This deck parts filter from fan in a purifier's tower. Datum: centre of its underside; x left, y rear, z up.

- Posts: inner faces at x ±145, y ±50; M5 screws at z 11, 3 mm pins at z 21.
- Below: a ring seal, 190 to 206 across, presses up with 130 N.
- Above: an inlet with a 144 mm mouth, three M3 screws on radius 82 (90°, 210°, 330°). Round it a fan housing, four M4 screws from below on radius 125 (30°, 150°, 210°, 330°). It lifts 21 mm and leaves rearward.
- Left: circuit board, holes 63 (y) × 79 (z), centred at z 73, on pressed-in standoffs.
- Right: high-voltage unit, M3 screws at y 0, z 21 and 109.
- Rear: door magnets land at y 124, x ±82, z 13; a 7 mm door switch at x 64, z 13.
- Cable bushing: 22 mm, at (126, 84).

1,000 a year, indoors.

The door's magnets need steel, and everything else needs flat faces at right angles, so this is one laser-cut and bent piece of 2 mm DC01, zinc plated.

Its two side flanges do double work. At their foot they take the posts' pins in 3.2 mm holes and the screws in pressed-in nuts. They then run on up to 122 mm, to carry the board on one side and the high-voltage unit on the other, which saves two brackets.

The rear flange is 210 wide, enough for both magnets and the switch. It is only 22 high from the underside, so the fan housing, which stands on the sheet and lifts 21 mm, passes over it with 1 mm to spare.

The sheet has no hole between the inlet's screws on radius 82 and the housing's on 125, so the seal finds a smooth band. The M3 threads are cut straight into the sheet: 2 mm gives four turns, enough for light parts.

CAD program (build123d, mm):

```python
"""Fan deck."""

import math
from build123d import *

SIDES = (1, -1)
SHEET = 2  # decks and brackets
CLEAR = {3: 3.4, 4: 4.5, 5: 5.5, 6: 6.6}  # clearance holes by thread
STANDOFF_D = 4.2
CLINCH_D = {4: 5.4, 5: 6.4}
BUSHING_HOLE = 22
PIN_HOLE = 3.2
TAB_ROOT = 2
BOARD_INSET = 4.5
POST = 20
POST_X = 155
POST_Y = 50
DECK_X = POST_X - POST / 2
DECK_Y = 120
DECK_CORNER = (122, 100)
DECK_FLANGE_W = 132
DECK_SCREW = 11
DECK_PIN = 21
FAN_DECK_Z = 651
STRIKE_W, STRIKE_H, DOOR_SWITCH = 210, 22, (64, 664)
TRUNK = (126, 84)
EYE_D = 144
CONE_SCREW_R = 82
DUCT_LUG_R = 125
DUCT_LUGS = (30, 150, 210, 330)
PANEL_H = 122
AIR_BOARD = (72, 88)
AIR_Z = 724
INVERTER_Z = 716
INVERTER_PITCH = 88
ADD, CUT = Mode.ADD, Mode.SUBTRACT


def tan(angle):
    return math.tan(math.radians(angle))


def polar(radius, angle):
    return radius * math.cos(math.radians(angle)), radius * math.sin(math.radians(angle))


def ring_of(radius, count, start=0):
    return [polar(radius, start + k * 360 / count) for k in range(count)]


def corners_of(width, height, centre=(0, 0)):
    return [(centre[0] + a * width / 2, centre[1] + b * height / 2) for a in SIDES for b in SIDES]


def board_holes(size, centre=(0, 0)):
    return corners_of(size[0] - 2 * BOARD_INSET, size[1] - 2 * BOARD_INSET, centre)


def outline(corners, plane=Plane.XY):
    """A face through corners (u, v), or (u, v, radius) where they are rounded."""
    points, runs, edges = [Vector(c[0], c[1]) for c in corners], [], []
    for k, (p, corner) in enumerate(zip(points, corners)):
        a, b = (points[k - 1] - p).normalized(), (points[(k + 1) % len(points)] - p).normalized()
        r, half = corner[2] if len(corner) > 2 else 0, math.radians(a.get_angle(b)) / 2
        runs.append((p + a * (r / math.tan(half)), p + (a + b).normalized() * (r / math.sin(half) - r), p + b * (r / math.tan(half))) if r > 0 else (p,))
    for run, then in zip(runs, runs[1:] + runs[:1]):
        if len(run) > 1:
            edges.append(Edge.make_three_point_arc(*run))
        if (then[0] - run[-1]).length > 1e-6:
            edges.append(Edge.make_line(run[-1], then[0]))
    face = Face(Wire(edges))
    return plane * (face if face.normal_at().Z > 0 else -face)


def mirrored(corners):
    """The right half of an outline, and its image across the y axis."""
    return [*corners, *[(-c[0], *c[1:]) for c in reversed(corners)]]


def wall_along(path, thickness, radius=None):
    """The corners of an even wall on the left of a path. Bends have this inner radius, or the path's own."""
    points, near, far = [Vector(p[0], p[1]) for p in path], [], []
    ways = [(b - a).normalized() for a, b in zip(points, points[1:])]
    for p, corner, a, b in zip(points, path, ways[:1] + ways, ways + ways[-1:]):
        turn, inner = a.cross(b).Z, corner[2] if len(corner) > 2 else radius or thickness
        q = p + Vector(-a.Y - b.Y, a.X + b.X) * (thickness / (1 + a.dot(b)))
        near.append((p.X, p.Y, (inner + thickness * (turn > 0)) * (abs(turn) > 1e-6)))
        far.append((q.X, q.Y, (inner + thickness * (turn < 0)) * (abs(turn) > 1e-6)))
    return near + far[::-1]


def rods(diameter, z0, z1, places=((0, 0),), plane=Plane.XY, mode=ADD):
    add([Solid.make_cylinder(diameter / 2, z1 - z0, plane).moved(Location(plane.from_local_coords((*p, z0)) - plane.origin)) for p in places], mode=mode)


def holes(diameter, z0, z1, places=((0, 0),), plane=Plane.XY):
    rods(diameter, z0, z1, places, plane, CUT)


def flange(middle, out, width, reach, thickness, angle=90):
    """A flange on a sheet that lies on z = 0. middle is on the line where its outer face meets the sheet's; it folds up, or down for a negative angle."""
    up, lead = angle > 0, 2 * thickness * tan(abs(angle) / 2)
    level = 0 if up else thickness
    path = [(-lead - 3, level), (0, level), (polar(reach, angle)[0], level + polar(reach, angle)[1])]
    side = Plane((*middle, 0), x_dir=(*out, 0), z_dir=(out[1], -out[0], 0))
    extrude(outline(wall_along(path if up else path[::-1], thickness), side), width / 2, both=True)


def forward(x, y, z):
    """A plane that looks toward the front, with its y upward."""
    return Plane((x, y, z), x_dir=(1, 0, 0), z_dir=(0, -1, 0))


def sideways(side, x, z):
    """A plane that looks out to the left (1) or right (-1), with its y upward."""
    return Plane((side * x, 0, z), x_dir=(0, side, 0), z_dir=(side, 0, 0))


STRIKE_Y = DECK_Y + 2 * SHEET
DUCT_SCREWS = [polar(DUCT_LUG_R, a) for a in DUCT_LUGS]
CONE_SCREWS = ring_of(CONE_SCREW_R, 3, 90)


def deck(edge, reach, angle, width=DECK_FLANGE_W):
    """A deck with the two side flanges that are pinned and screwed to the posts, and its hole for the cable trunk."""
    x, y = DECK_X - 2 * SHEET, edge - TAB_ROOT / 2
    extrude(outline(mirrored([(DECK_CORNER[0], -y), (x, -DECK_CORNER[1], 4), (x, DECK_CORNER[1], 4), (DECK_CORNER[0], y)])), SHEET)
    for s in SIDES:
        flange((s * DECK_X, 0), (s, 0), width, reach, SHEET, angle)
        for diameter, level in ((CLINCH_D[5], DECK_SCREW), (PIN_HOLE, DECK_PIN)):
            holes(diameter, -SHEET, 0, [(POST_Y, 0), (-POST_Y, 0)], sideways(s, DECK_X, level if angle > 0 else SHEET - level))
    holes(BUSHING_HOLE, 0, SHEET, [TRUNK])


with BuildPart() as tray:
    deck(DECK_Y, PANEL_H, 90)
    flange((0, STRIKE_Y), (0, 1), STRIKE_W, STRIKE_H, SHEET)
    holes(7.2, 0, SHEET, [DOOR_SWITCH], forward(0, STRIKE_Y, -FAN_DECK_Z))
    holes(EYE_D, 0, SHEET)
    holes(3, 0, SHEET, CONE_SCREWS)
    holes(CLEAR[4], 0, SHEET, DUCT_SCREWS)
    holes(STANDOFF_D, -SHEET, 0, board_holes(AIR_BOARD), sideways(1, DECK_X, AIR_Z - FAN_DECK_Z))
    holes(3, -SHEET, 0, [(0, s * INVERTER_PITCH / 2) for s in SIDES], sideways(-1, DECK_X, INVERTER_Z - FAN_DECK_Z))

result = tray.part
```
